- Holds the end of a rope conduit on top of a prosthetic foot's tower and keeps it electrically apart from the foot.
- Datum: centre of the tower's top face, 28 x 28 mm, 6 mm thick. It has a 4.5 mm rope hole in the middle and 2.4 mm holes 8.3 mm before and behind it.
- Inside, from the face up: an insulating washer, 11 x 1.5 mm; then a steel ferrule, 9 x 12 mm, on the 7 mm conduit. Neither may come out upward.
- On top: a soft strain relief with a 21 mm cone. Its stem is 13 mm across and 12 long, with a 13.9 mm bead starting 9 mm down.
- The rope's reaction, up to 2 kN, passes through ferrule and washer into the tower. The housing sees only the conduit's sideways and upward tugs.
- Two a year.

Since the rope's reaction bypasses it, the housing can be plastic, which also gives the insulation. Printing in PA12 powder makes the stepped bore and the undercut for the bead in one piece, without a mould.

The bore follows the stack with 0.3 mm of play a side: 11.6 mm for the washer, 9.6 mm for the ferrule, then 7.6 mm for the conduit. The last step is the shoulder that holds the ferrule down. Nearly 6 mm of nylon separates it from the strain relief's seat.

That seat is 13.1 mm across, so the bead squeezes through by 0.4 mm a side and opens into a 14.3 mm groove. A chamfer at the mouth leads it in.

Outside, the body is 32 mm high and tapers from the tower's 28 mm square to 23 x 22 mm, just enough to carry the cone. Two 1.7 mm pilot holes, 10 mm deep, take tapping screws from below.

The part in FreeCAD (millimetres):

```python
"""Front termination."""

import FreeCAD as App
import Part
from FreeCAD import Vector

CONDUIT_D = 7
FRONT_END = ((0, 28, 28, 2), (16, 24.5, 25, 4.5), (32, 23, 22, 7))
END_SCREW_X, END_PILOT = 8.3, 1.7
INSULATOR = (11, 4, 1.5)
FERRULE = (9, 12)
RELIEF_STEM = (13, 12)
RELIEF_BEAD = (13.9, 9)
RELIEF_SEAT, RELIEF_GROOVE, RELIEF_LEAD = 13.1, 14.3, 0.8  # the stem is free in its seat, and the bead holds
PRINT_PLAY = 0.3  # on each side, between a printed piece and what it takes


def lathe(profile):
    """A solid of revolution about Z from (radius, z) corners."""
    points = [Vector(r, 0, z) for r, z in profile]
    face = Part.Face(Part.makePolygon(points + points[:1]))
    return face.revolve(Vector(0, 0, 0), Vector(0, 0, 1), 360)


def countersink(d, mouth, depth):
    """A hole that goes down from z = 0 under a 90 degree cone."""
    return lathe([(0, 3), (0, -depth), (d / 2, -depth), (d / 2, (d - mouth) / 2), (mouth / 2, 0), (mouth / 2, 3)])


def rounded_rectangle(z, length, width, radius):
    """A centred rectangular wire with round corners at height z."""
    x, y = length / 2 - radius, width / 2 - radius
    arcs = [
        Part.makeCircle(radius, Vector(cx, cy, z), Vector(0, 0, 1), start, start + 90)
        for cx, cy, start in ((x, y, 0), (-x, y, 90), (-x, -y, 180), (x, -y, 270))
    ]
    edges = []
    for i, arc in enumerate(arcs):
        edges.append(Part.makeLine(arcs[i - 1].Vertexes[-1].Point, arc.Vertexes[0].Point))
        edges.append(arc)
    return Part.Wire(edges)


rows = FRONT_END

top = rows[-1][0]
housing = Part.makeLoft([rounded_rectangle(*row) for row in rows], True, False)
for d, height in ((INSULATOR[0], INSULATOR[2]), (FERRULE[0], INSULATOR[2] + FERRULE[1]), (CONDUIT_D, top)):
    housing = housing.cut(Part.makeCylinder(d / 2 + PRINT_PLAY, height + PRINT_PLAY))

seat = countersink(RELIEF_SEAT, RELIEF_SEAT + 2 * RELIEF_LEAD, RELIEF_STEM[1])
housing = housing.cut(seat.translated(Vector(0, 0, top)))

groove_height = RELIEF_STEM[1] - RELIEF_BEAD[1] + 2 * PRINT_PLAY
groove_z = top - RELIEF_BEAD[1] + PRINT_PLAY - groove_height
housing = housing.cut(Part.makeCylinder(RELIEF_GROOVE / 2, groove_height, Vector(0, 0, groove_z)))

for x in (-END_SCREW_X, END_SCREW_X):
    housing = housing.cut(Part.makeCylinder(END_PILOT / 2, 10, Vector(x, 0, 0)))

result = housing
Part.show(result)
```
